A yo-yo can be held by its sides while it spins, because a finger cap turns on a small ball bearing in each cup. This part carries that bearing on the brass hub. Heights run from the middle of the string gap.

- Hub, to be held for good: flange 15 mm across from 4.2 to 5.4; neck 5.6 mm up to 9; collar 7.6 mm from 6.6 to 7.8.
- Cup floor: at 4.2, flat to 18.8 mm across, then falling away.
- Bearing: 5 x 11 x 4 mm, from 10 to 14. Support its inner ring only, which is 6.9 mm across.
- Cap: skirt 12.4 mm inside, reaching down to 7.0; it stands still while this part spins.
- Loads: 70 N on the cap, along the axle or sideways at 14.5. The cap pulls off with 25 to 100 N; a bearing that follows it must push back on.
- Quantity: 400,000 a year.

Clear polycarbonate moulded round the hub locks behind its collar and needs no joining step. The plastic is 1 mm thick over and round the flange and about 1.4 mm round the collar. The base top is at 6.4 mm, so the cap's skirt clears it by 0.6 mm. Six lobes, 1.3 mm thick, reach out to 22.8 mm across, past the flat of the floor.

The bearing sits on a 6.6 mm shoulder that misses the seal. A hollow post holds it by a bead near the tip, 5.06 mm ± 0.04 across and 0.8 mm wide. Hollow plastic gives, so this wide tolerance still grips. Below the bead the post is 4.95 mm and clear in the bore, which keeps the fit's strain away from the root.

That root takes the sideways push: 70 N x 4.5 mm over 11.6 mm³ is 27 MPa, against a yield near 60. At the loosest fit a tight cap may take the bearing with it; both push back on. The bead is low enough to strip from the warm mould.

CAD program (CadQuery, mm):

```python
"""Hub carrier. Moulded round the hub's flange, neck and anchor. The MR115's inner ring is pressed over its post's bead, down to the shoulder."""

from math import radians, tan
import cadquery as cq

GAP = 2.8  # the string gap; heights run from its middle
WALL_Z = GAP / 2
DRAFT, ROUND, LEAD_IN, EDGE = 1, 0.4, 0.3, 0.15
SHEET = 1
POCKET_DEPTH = 1.8
POCKET_Z = WALL_Z + POCKET_DEPTH
FLOOR_Z = POCKET_Z + SHEET
SIDE_BORE = 5
SIDE_W = 4
SIDE_FACE_Z = 14
SIDE_Z = SIDE_FACE_Z - SIDE_W
FLANGE_D, FLANGE_T = 15, 1.2
NECK_D, ANCHOR_D, ANCHOR_W, HUB_TOP = 5.6, 7.6, 1.2, 9
NECK_Z = FLOOR_Z + FLANGE_T
ANCHOR_Z = NECK_Z + ANCHOR_W
BASE_D, BASE_TOP = 17, NECK_Z + 1
LOBES, LOBE_R, LOBE_W, LOBE_T, LOBE_ROUND = 6, 11.4, 4.2, 1.3, 1.2
BOSS_D, BOSS_TOP, POST_SHOULDER_D = 10.4, 8.2, 6.6
POST_D = SIDE_BORE - 0.05  # clear in the MR115's bore, so that the fit doesn't strain the post's root
BEAD_D, BEAD_W = SIDE_BORE + 0.06, 0.8  # tight in that bore; the hollow plastic gives, and strips warm from the mould
POST_BORE, POST_TOP = 2, SIDE_FACE_Z - 0.5
BEAD_Z = POST_TOP - LEAD_IN - BEAD_W


def lean(height, angle=DRAFT):
    return height * tan(radians(angle))


def corner(sketch, point):
    """The sketch, with its vertex at this point selected."""
    return sketch.reset().vertices(cq.selectors.NearestToPointSelector((*point, 0)))


edge = (BASE_D / 2 - lean(BASE_TOP - FLOOR_Z), BASE_TOP)
root, top = (BOSS_D / 2, BASE_TOP), (BOSS_D / 2 - lean(BOSS_TOP - BASE_TOP), BOSS_TOP)
foot, tip, mouth = (POST_D / 2, SIDE_Z), (BEAD_D / 2, POST_TOP), (POST_BORE / 2, POST_TOP)

boss = cq.Sketch().polygon([
    (0, FLOOR_Z), (BASE_D / 2, FLOOR_Z), edge, root, top, (POST_SHOULDER_D / 2, SIDE_Z),
    foot, (POST_D / 2, BEAD_Z - BEAD_W), (BEAD_D / 2, BEAD_Z), tip,
    mouth, (POST_BORE / 2 - lean(POST_TOP - HUB_TOP), HUB_TOP), (0, HUB_TOP), (0, FLOOR_Z)])
for point in (edge, root, top, mouth):
    boss = corner(boss, point).fillet(ROUND)
boss = corner(boss, foot).fillet(EDGE)
boss = corner(boss, tip).chamfer(LEAD_IN).reset()
carrier = cq.Workplane("XZ").placeSketch(boss).revolve(360, (0, 0), (0, 1))

# each bar makes two opposite lobes
bar = (
    cq.Workplane("XY", origin=(0, 0, FLOOR_Z))
    .placeSketch(cq.Sketch().rect(2 * LOBE_R, LOBE_W).vertices().fillet(LOBE_ROUND).reset())
    .extrude(LOBE_T, taper=3 * DRAFT)
)
for i in range(LOBES // 2):
    carrier = carrier.union(bar.rotate((0, 0, 0), (0, 0, 1), i * 360 / LOBES))

# the hub's flange, neck and anchor
for d, low, high in [
    (FLANGE_D, FLOOR_Z, NECK_Z), (NECK_D, FLOOR_Z, HUB_TOP), (ANCHOR_D, ANCHOR_Z, ANCHOR_Z + ANCHOR_W)]:
    carrier = carrier.cut(cq.Workplane("XY", origin=(0, 0, low)).circle(d / 2).extrude(high - low))

result = carrier
```
